- Job: the fixed outer half of a height-adjustable leg under a roller stand.
- Datum: its lower end.
- Inner leg: round tube, 52 ±0.25 mm, 500 mm long, sliding in from below. At least 390 mm of stepless travel is needed with 95 mm still inside. The leg's bottom end must stay outside when it is pushed home.
- Clamp: a bought hinge-bolt band for 55 to 59 mm, 25 mm wide, lower edge 1 mm up. A pip on the band, 5.5 mm across, projects 1.6 mm inward. The band must not drop off when slack.
- Top: welded under a flat plate.
- Side: a brace is welded on from 60 to 100 mm up.
- Load: 2.4 kN down, passed to the leg by the clamp.
- Oil and coolant. 12,000 a year.

A plain tube would be too stiff for a band clamp to close on the leg, so the lower end is split into fingers. The stock is 57 × 2 mm S235 precision tube without a seam bead. Its 53 mm bore gives the leg 1 mm of play, or 0.5 to 1.5 mm at the tolerance limits.

- Six slits, 50 mm long, leave six fingers. They end 10 mm below the brace.
- Two of the slits are 6 mm wide, so the pip can pass up them. A notch to each side, 13.5 mm up, lets the band turn 14 degrees and hang there when slack. The pip is shorter than the wall and never touches the leg.
- The other four slits are 2 mm saw cuts.
- The length of 495 mm gives 400 mm of travel with 95 mm inside, and leaves 5 mm of the leg outside when home.

The sleeve is phosphated, then powder coated with the bore masked, so no paint takes up the play.

CAD program (CadQuery, mm):

```python
"""Sleeve. The slits leave six fingers, which the clamp closes on the leg; they bed in once, and spring back 0.2 to free it."""

import math
import cadquery as cq

SLEEVE_D, SLEEVE_WALL, SLEEVE_L = 57, 2, 495  # EN 10305-2: no seam bead, bore 53 +-0.25
SLIT_W, SLIT_L = 6, 50  # front and rear
SAW_W, SAW_D, SAW_X = 2, 63, 38  # four fine slits between these, and the size and track of their saw
BAND_W = 25
BAND_UP = 1
PIP_TURN = 14
BAND_Z = BAND_UP + BAND_W / 2
NOTCH_X = SLEEVE_D / 2 * math.sin(math.radians(PIP_TURN))
SAW_Z = SLIT_L - math.sqrt((SAW_D / 2) ** 2 - (SAW_X - SLEEVE_D / 2 * math.cos(math.radians(30))) ** 2)  # where the saw stops


def make_tube(d, wall, length):
    return cq.Workplane("XY").circle(d / 2).circle(d / 2 - wall).extrude(length)


slits = cq.Workplane("XZ").slot2D(2 * SLIT_L, SLIT_W, 90).extrude(SLEEVE_D, both=True)
notches = (
    cq.Workplane("XZ")
    .center(0, BAND_Z)
    .slot2D(2 * NOTCH_X + SLIT_W, SLIT_W)
    .extrude(SLEEVE_D, both=True)
)
sleeve = make_tube(SLEEVE_D, SLEEVE_WALL, SLEEVE_L).cut(slits).cut(notches)

for offset in (SLEEVE_D / 4, -SLEEVE_D / 4):
    saw_cuts = (
        cq.Workplane("XZ")
        .workplane(offset=offset)
        .pushPoints([(-SAW_X, 0), (SAW_X, 0)])
        .slot2D(2 * SAW_Z + SAW_D, SAW_D, 90)
        .extrude(SAW_W / 2, both=True)
    )
    sleeve = sleeve.cut(saw_cuts)

result = sleeve
```
